The moving contacts of each breaker pole swing through 26° on a pin, which passes through a copper hinge block 109.2 long and, outside it, two stainless steel cheeks whose outer faces are 116 apart, all bored 10, with a 2 mm washer beyond each cheek. Closed, the contacts load it with about 3.6 kN: blade springs of 4 x 710 N, at right angles to 2.2 kN from the drive links. It is at line voltage though it carries no working current, the three poles' pins lie on one axis at 140 pitch with at least 12 mm of air wanted between their ends, and 1,800 are needed a year.

Stainless cheeks turning on a steel pin could seize without grease, so the pin is phosphor bronze, which runs dry against both steel and copper. It is also non-magnetic, which suits a place among conductors. It is made from ground bar, with the grooves turned, and silvered.

The diameter is 9.94, which leaves 0.06 of running play in the bores. Each cheek puts half the load on one section: 1.8 kN over 78 mm² is 23 MPa in shear, which is low for bronze.

Length is a matter of insulation. At 127 the pin leaves 13 mm to the next phase. Nuts would use up some of that, so clips hold it, in grooves with a root of 8. The grooves' inner faces are 120.6 apart, which takes the cheeks and washers with 0.6 of end play and leaves 2 mm of pin outside each groove.

The part in build123d (millimetres):

```python
"""Hinge pin. It is live, so its ends keep their distance from the next phase."""

from build123d import *

BOTH = (-1, 1)
RUN = 0.06
E_CLIP = {6: (5, 11, 0.7), 8: (6, 12, 0.7), 10: (8, 16, 1), 12: (9, 18.5, 1.1)}  # shaft: groove, outside, thickness
PITCH = 140
CARRIER_HALF = 55
CARRIER_T = 3
HINGE_GRIP = CARRIER_HALF + CARRIER_T + 0.3
HINGE_WASHER_T = 2
PHASE_GAP = 13
PIN_D = 10


def outline(*corners):
    """A polygon; a third number rounds that corner."""
    points = [c[:2] for c in corners]
    area = sum(a[0] * b[1] - a[1] * b[0] for a, b in zip(points, points[1:] + points[:1]))
    with BuildSketch() as sketch:
        Polygon(*(points if area > 0 else points[::-1]), align=None)
        for x, y, *radius in corners:
            if radius and radius[0]:
                fillet(sketch.vertices().sort_by_distance((x, y, 0))[0], radius[0])
    return sketch.sketch


def turned(*corners, mode=Mode.ADD):
    """Revolves a profile of (radius, height) about z."""
    revolve(Plane.XZ * outline(*corners), Axis.Z, mode=mode)


def shaft(d, start, end, lead=0.5):
    turned((0, start), (d / 2 - lead, start), (d / 2, start + lead), (d / 2, end - lead), (d / 2 - lead, end), (0, end))


def groove(d, root, start, end):
    turned((root / 2, start), (d, start), (d, end), (root / 2, end), mode=Mode.SUBTRACT)


def clip_groove(d, at, way=1):
    groove(d, E_CLIP[d][0], at, at + way * (E_CLIP[d][2] + 0.05))


d = PIN_D
grip = 2 * (HINGE_GRIP + HINGE_WASHER_T)
long = PITCH - PHASE_GAP

with BuildPart() as p:
    shaft(d - RUN, -long / 2, long / 2)
    for s in BOTH:
        clip_groove(d, s * grip / 2, s)

result = p.part
```
